Route a liquid line from a pump's valve to its filter. Put the origin at the tip of the valve's joint, with x toward the pump's port end, y to the rear and z up.

The line leaves the valve straight up. It ends at the filter's joint at (-70.5, 0.5, 47.75), arriving along -x. Both joints take 4 x 3 mm tube, stretched over a sleeve with a 4.5 mm shank that grips it for 6 mm. Their nuts go on the tube first and must draw back along it, which needs 22 mm of straight tube behind each joint.

Photoresist and its solvents flow toward the filter at up to 0.2 MPa. Gas from the pump has to rise with them and may not collect on the way. The temperature is 15 to 35 °C. We need 1,000 lines a year.

Gas collects at any high point, so the line never falls: it goes straight up, climbs at a slant, and ends level at the filter.

The two corners follow from the 22 mm of straight tube. With a 10 mm bend radius, the first corner uses up 6.7 mm of each leg, so I set it 28.75 mm above the valve. The second is a gentle 22° bend, 24.5 mm before the filter. That leaves 22.1 and 22.5 mm straight.

The tube is 4 x 3 mm PFA, which suits the joints and resists the solvents. It is bent hot, so that it keeps its shape. The ends are widened only after the nuts are on, since a nut's bore would not pass over them.

The model, in build123d:

```python
"""Filter feed tube."""

from collections import namedtuple
from math import radians, sin, tan
from build123d import *

FRAME_T = 1.5
Fitting = namedtuple("Fitting", "tube tube_bore bore shank recess thread pitch shoulder nut_l nut_end hexagon ring_d")
TUBE_FITTING = Fitting(4, 3, 2.5, 4.5, 5.6, 9, 1, 12, 16, 1.5, (12, 13.4, 6.5), 12.5)  # 4 x 3 tube, M9 x 1
NOSE_ANGLE = 30
SLEEVE_GRIP = 6
SLEEVE_TIGHT = 0.08
TUBE_THINNING = 0.75
TUBE_PINCH = 0.25  # the share of the tube's wall by which a nut pinches it
WAIST_Z, BULGE_H, WAIST_TIGHT = -2.4, 0.3, 0.2
GAUGE_T = 1.5
IN_TIP = (274.5, -12.5, 159)
FILTER_X = 122.5
FILTER_IN = (FILTER_X, -12, 149)
TUBE_BEND_R = 10  # each tube runs straight for 22 or more behind its sleeves, so that the nuts draw back for flaring and fitting
FEED_KNEE_Z = 130
FEED_KNEE_X = 147
FILTER_VALVE_GAP = 0.5
VALVE_W = 23
PUMP_X = 142
PUMP_W = 78
FOOT_T = 7
HEAD_PORT_Z = -8.5
HEAD_PORT_R = 26
PUMP_Y, PUMP_Z = IN_TIP[1] - HEAD_PORT_Z, FRAME_T + FOOT_T + PUMP_W / 2
X, Y, Z = Vector(1, 0, 0), Vector(0, 1, 0), Vector(0, 0, 1)


def frame(origin, z_dir, x_dir=None):
    """A place whose z points along z_dir."""
    return Plane(Vector(origin), x_dir or (Y if abs(z_dir.X) > 0.5 else X), z_dir).location


def raised(z):
    return Location((0, 0, z))


def half_section(points, plane=Plane.XZ, rounds=()):
    """The half section of a round piece from (radius, height) corners; a third item is the centre of an arc that ends there; rounds are (corner, radius)."""
    with BuildSketch(plane) as section:
        with BuildLine():
            for start, end in zip(points, [*points[1:], points[0]]):
                if len(end) == 2:
                    Line(start[:2], end)
                else:
                    first, last = Vector(start[:2]) - end[2], Vector(end[:2]) - end[2]
                    ThreePointArc(start[:2], (first + last).normalized() * first.length + end[2], end[:2])
        make_face()
        for corner, radius in rounds:
            fillet(section.vertices().sort_by_distance(corner)[0], radius)
    return section.sketch


def make_up(fitting):
    """How far a nut goes from finger-tight, as drawn, until it has pinched the tube: a quarter turn on a 4 mm tube."""
    return TUBE_PINCH * (fitting.tube - fitting.tube_bore) / 2 / sin(radians(NOSE_ANGLE))


def nipple_length(fitting):
    """From the tip of the sleeve to the shoulder, inside the case. A gauge ring's room stays free, so a nut bears on its tube alone and can be retightened."""
    return fitting.nut_l - fitting.nut_end + make_up(fitting) + GAUGE_T


def bell_d(fitting):
    """Across the tube where it is stretched over the sleeve."""
    return fitting.shank + (fitting.tube - fitting.tube_bore) * TUBE_THINNING


def on_nose(fitting, d):
    """The corner at which the sleeve's nose has grown to d."""
    return d / 2, (fitting.tube_bore - d) / 2 / tan(radians(NOSE_ANGLE))


def on_shoulder(fitting, d):
    """Likewise outside the tube, where the nut bears."""
    return d / 2, (fitting.tube - fitting.tube_bore) / 2 * tan(radians(NOSE_ANGLE / 2)) + (fitting.tube - d) / 2 / tan(radians(NOSE_ANGLE))


def waist(d):
    """The seat behind a bulge of this diameter, where the tube shrinks in again."""
    return [(d / 2 - BULGE_H, WAIST_Z), (d / 2 - BULGE_H, -SLEEVE_GRIP)]


def plain_tube(points):
    with BuildPart() as tube:
        with BuildLine() as path:
            FilletPolyline(*points, radius=TUBE_BEND_R)
        with BuildSketch(Plane(frame(points[0], (points[1] - points[0]).normalized()))):
            Circle(TUBE_FITTING.tube / 2)
            Circle(TUBE_FITTING.tube_bore / 2, mode=Mode.SUBTRACT)
        sweep(path=path.line)
    return tube.part


PUMP = frame((PUMP_X, PUMP_Y, PUMP_Z), Y, X)
HEAD_INLET, HEAD_OUTLET = HEAD_PORTS = [frame((PUMP_W / 2, side * HEAD_PORT_R, HEAD_PORT_Z), X) for side in (1, -1)]
FILTER_VALVE_ON_PUMP = frame((HEAD_OUTLET * raised(FILTER_VALVE_GAP + VALVE_W / 2)).position, Z, -Y)
FILTER_VALVE = PUMP * FILTER_VALVE_ON_PUMP
SHORT_REACH = VALVE_W / 2 + nipple_length(TUBE_FITTING)
BOWL_TIP = frame((SHORT_REACH, 0, 0), X)
FEED_ROUTE = [(FILTER_VALVE * BOWL_TIP).position, (FILTER_VALVE.position.X, IN_TIP[1], FEED_KNEE_Z), (FEED_KNEE_X, *FILTER_IN[1:]), FILTER_IN]
corners = FEED_ROUTE

fitting, across, closer = TUBE_FITTING, bell_d(TUBE_FITTING), WAIST_TIGHT - SLEEVE_TIGHT
points = [Vector(corner) - Vector(corners[0]) for corner in corners]
start, crest = on_shoulder(fitting, fitting.tube), on_nose(fitting, fitting.shank)
ends = [frame(points[0], (points[1] - points[0]).normalized()), frame(points[-1], (points[-2] - points[-1]).normalized())]
bell = half_section([(fitting.tube_bore / 2, start[1]), (fitting.tube_bore / 2, 0), crest, *waist(fitting.shank - closer),
                     *reversed(waist(across - closer)), (across / 2, crest[1]), on_shoulder(fitting, across), start])
first, last = [end * raised(start[1]) for end in ends]
with BuildPart() as tube:
    add(plain_tube([first.position, *points[1:-1], last.position]))
    with Locations(*ends):
        add(Solid.revolve(bell.face(), 360, Axis.Z))

result = tube.part
```
